A quadcopter's speed controller loses 38 W in a loaded hover; plan for half of it to leave through this sink. Datum: the centre of the controller board's top face, y fore and aft, which is also the way the air flows.

Two rows of transistors, 1 mm high, lie along x = ±22.5, y within ±20.5. Soft thermal pads, 0.75 mm thick and 6 wide, go on them and should be squeezed to 0.5. M2 screws come up through the board at (±22.5, ±25) and end 4.4 mm above it; 1.5 mm spacers sit round them.

Keep clear of these:
- the next board, 6 mm above the datum
- spacers, 6 mm across, on a 30.5 mm square
- battery leads soldered in 5 mm holes at (±5.5, 25.5), running aft
- motor wires, 3.5 mm thick, at x = ±29

Vibration is constant. 500 a year.

There are only 4.5 mm between the spacers' tops and the next board, so tall fins are out. I mill a 2.5 mm plate in aluminium 6061-T6, which conducts well, and leave 2 mm above it for air.

The plate is 52 mm wide, which covers both transistor rows and stays 1.2 mm off the motor wires. Over the rows it keeps its full thickness, to carry heat along and inward. Between them, nine grooves run fore and aft with the air, 3 mm wide and 1.5 deep, with 1.2 mm fins between them and a 1 mm floor.

Four ears reach out to the screws at y = ±25 and are tapped M2, so no nuts can shake loose under the next board. Between the ears the plate stops at y = ±21, which leaves the battery leads' joints free.

Openings of 7.5 mm clear the 6 mm spacers by 0.75 all round. The temperature is still to be measured in flight.

The model, in build123d:

```python
"""Heat sink. Its underside lies on z = 0, which is 1.5 mm above the brief's datum, the board's top face."""

from build123d import *

ROTORS = {"front left": (1, -1, 92), "front right": (-1, -1, 89), "rear right": (-1, 1, 30), "rear left": (1, 1, 31)}
QUARTERS = [(sx, sy) for sx, sy, _ in ROTORS.values()]
STACK_PITCH = 30.5  # the standard M3 square of flight stacks and video transmitters
STACK_HOLES = [(sx * STACK_PITCH / 2, sy * STACK_PITCH / 2) for sx, sy in QUARTERS]
SINK_W, SINK_L, SINK_T, SINK_EAR, SINK_OPENING = 52, 42, 2.5, 3.5, 7.5
SINK_HOLES = [(sx * 22.5, sy * 25) for sx, sy in QUARTERS]
SINK_GROOVES, GROOVE_W, GROOVE_PITCH, GROOVE_DEPTH = 9, 3, 4.2, 1.5  # they run fore and aft, with the air
DOWN = (Align.CENTER, Align.CENTER, Align.MAX)


def rounded(corners):
    """A polygon of (x, y, radius) corners, as a sketch."""
    turn = sum(a[0] * b[1] - a[1] * b[0] for a, b in zip(corners, corners[1:] + corners[:1]))
    with BuildSketch() as shape:
        Polygon(*[corner[:2] for corner in corners[::1 if turn > 0 else -1]], align=None)
        for x, y, radius in corners:
            if radius:
                fillet(shape.vertices().sort_by_distance((x, y, 0))[0], radius)
    return shape.sketch


def flipped(corners, sx=-1, sy=1):
    return [(sx * x, sy * y, radius) for x, y, radius in reversed(corners)]


ear_x, ear_y = SINK_W / 2 - 2 * SINK_EAR, abs(SINK_HOLES[0][1]) + SINK_EAR
half = [(ear_x, -SINK_L / 2, 2), (ear_x, -ear_y, 3), (SINK_W / 2, -ear_y, 3), (SINK_W / 2, ear_y, 3), (ear_x, ear_y, 3), (ear_x, SINK_L / 2, 2)]
with BuildPart() as sink:
    with BuildSketch():
        add(rounded(half + flipped(half)))
    extrude(amount=SINK_T)
    with Locations((0, 0, SINK_T)), GridLocations(GROOVE_PITCH, 0, SINK_GROOVES, 1):
        Box(GROOVE_W, 2 * ear_y, GROOVE_DEPTH, align=DOWN, mode=Mode.SUBTRACT)
    with Locations(*STACK_HOLES):
        Hole(SINK_OPENING / 2)
    with Locations(*SINK_HOLES):
        Hole(1)  # M2

result = sink.part
```
